The core of a bottle-top acid pump joins cylinder, valves and bottle. Heights are from the bottle's rim; +X faces the spout.

- Union nut: hole 38.3, thread crests 42.3, bearing at height 3.
- Cylinder: foot 29 diameter, pilot 23.1 x 2.7, ridge 16 diameter seated at 34. A ring on M36 x 1.5 clamps it at 51 with 250 N.
- Piston: 14 diameter, stops at 30.5.
- Inlet valve: M10 x 1, on the axis from below; 8.8 gasket seated at 12.
- Outlet valve: M10 x 1, +X at 24.5; 9 mm washer seated 7 from the axis.
- Return: 5 mm tube, +X at 15, 7 deep, leading to a 4 mm tube below, 10.5 off axis.
- Vent: M8 x 1, -X at 24.5, open to the bottle; a 12.1 boss enters 3 deep.
- Concentrated acids, no metals leached, 2.5 bar, 15 to 40 °C.
- 3,000 a year.

Every passage meets concentrated acid or its vapour, so the block is PTFE. PTFE can't be melt moulded; I turn it from both ends and drill the ports on a mill.

The body is 38 mm in diameter with a 42 x 3 mm flange that passes the nut's thread and seals directly on the bottle. The top is bored 29.1 mm for the cylinder's foot, then 23.0 mm for a tight pilot. The 16 mm ridge beds 0.04 mm into the floor. Below it, a 14.3 mm well gives the piston its stop at 30.5.

A 3 mm riser on the axis links inlet and well, and a 3 mm cross bore leaves it for the outlet. The inlet's tapped hole ends at 12, clear of that crossing. The return's two 2.5 mm passages meet beside the inlet. Behind its lead-in, the return's side socket leaves 2.1 mm of wall below the outlet's thread.

The neck's wall is 2.35 mm at the thread relief. The ring's 250 N puts about 1.1 MPa on it, low enough to limit creep. Both tube sockets are 0.2 mm tight and have lead-ins.

The model, in CadQuery:

```python
"""Valve block."""

import math
import cadquery as cq

HOSE_TIGHT = 0.2
LEAD = 0.4
LEAD_ANGLE = 30
BLOCK_D, BLOCK_H, FLANGE_D, FLANGE = 38, 40.5, 42, 3  # the flange passes the crests of the nut's thread
LOCK_D = 36
LOCK_ROOT = 33.8
LOCK_FROM = 43
LOCK_TOP = 50.5
WELL_D, WELL_Z, RISER_D, FOOT_Z = 14.3, 30.5, 3, 34
PORT_Z = 24.5
RETURN_Z = 15
SIDE_X = 10.5
AIR_X = -8.5
PASSAGE = 2.5
VALVE_M = 10
VALVE_PITCH = 1
VALVE_DEPTH = 12
VALVE_TAPPED = 9.5
VENT_M, VENT_PITCH, VENT_TAPPED = 8, 1, 10.5
DOWEL_D, DOWEL_L = 12.2, 3  # the rear shell's boss keys the shells to the block
SEAT_BORE = 3
CAGE_HOLE = 1.8
CAGE_PCD = 3.8
LINK_D = 5
LINK_FROM = 12
HOSE_D = 4
RETURN_SOCKET = 8
FOOT_D = 29
PILOT_D = 23
PILOT_H = 2.7
BITE = 0.04
BLOCK = [(FLANGE_D, 0), (FLANGE_D, FLANGE), (BLOCK_D, FLANGE), (BLOCK_D, BLOCK_H), (LOCK_ROOT, BLOCK_H), (LOCK_ROOT, LOCK_FROM),
         (LOCK_D, LOCK_FROM), (LOCK_D, LOCK_TOP - 1), (LOCK_D - 2, LOCK_TOP)]
BLOCK_SOCKET = [(FOOT_D + 0.7, LOCK_TOP), (FOOT_D + 0.1, LOCK_TOP - 0.5), (FOOT_D + 0.1, FOOT_Z + PILOT_H - 0.2), (PILOT_D + 0.3, FOOT_Z + PILOT_H - 0.2),
                (PILOT_D, FOOT_Z + PILOT_H - 0.45), (PILOT_D, FOOT_Z + BITE), (WELL_D, FOOT_Z + BITE), (WELL_D, WELL_Z)]


def spin(points):
    """Revolves a closed contour of (diameter, height) about Z."""
    return cq.Workplane("XZ").polyline([(d / 2, z) for d, z in points]).close().revolve(360, (0, 0, 0), (0, 1, 0))


def solid(points):
    """Closes a contour on its axis."""
    return [(0, points[0][1]), *points, (0, points[-1][1])]


def bores(body, steps, plane):
    """Flat-bottomed holes of (diameter, depth) from the plane."""
    for d, depth in steps:
        body = body.cut(cq.Workplane(plane).circle(d / 2).extrude(depth))
    return body


def lead_in(body, d, plane, lead=LEAD):
    """The cone at the mouth of a socket."""
    depth = lead / math.tan(math.radians(LEAD_ANGLE))
    return body.cut(cq.Workplane(plane).circle(d / 2 + lead).extrude(depth, taper=LEAD_ANGLE))


def along_x(z, x=0, way=1):
    return cq.Plane(origin=(x, 0, z), xDir=(0, 1, 0), normal=(way, 0, 0))


BLOCK_PORTS = {  # each hole's mouth, and its steps of (diameter, depth)
    "inlet": (cq.Plane.XY(), [(VALVE_M, VALVE_TAPPED), (VALVE_M - VALVE_PITCH, VALVE_DEPTH), (CAGE_PCD + CAGE_HOLE, VALVE_DEPTH + 2), (RISER_D, WELL_Z)]),
    "outlet": (along_x(PORT_Z, BLOCK_D / 2, way=-1), [(VALVE_M, VALVE_TAPPED), (VALVE_M - VALVE_PITCH, VALVE_DEPTH), (SEAT_BORE, BLOCK_D / 2)]),
    "link": (along_x(RETURN_Z, BLOCK_D / 2, way=-1), [(LINK_D - HOSE_TIGHT, BLOCK_D / 2 - LINK_FROM), (PASSAGE, BLOCK_D / 2 - SIDE_X + 1.5)]),
    "return": (cq.Plane.XY(origin=(SIDE_X, 0, 0)), [(HOSE_D - HOSE_TIGHT, RETURN_SOCKET), (PASSAGE, RETURN_Z)]),
    "vent": (along_x(PORT_Z, -BLOCK_D / 2), [(VENT_M, VENT_TAPPED), (VENT_M - VENT_PITCH, VENT_TAPPED + 2.5)]),
    "dowel": (along_x(PORT_Z, -BLOCK_D / 2), [(DOWEL_D, DOWEL_L)]),
    "air": (cq.Plane.XY(origin=(AIR_X, 0, 0)), [(PASSAGE, PORT_Z)]),
}
TUBE_PORTS = "link", "return"

p = spin(solid(BLOCK)).cut(spin(solid(BLOCK_SOCKET)))
for port, (mouth, steps) in BLOCK_PORTS.items():
    p = bores(p, steps, mouth)
    if port in TUBE_PORTS:
        p = lead_in(p, steps[0][0], mouth)

result = p
```
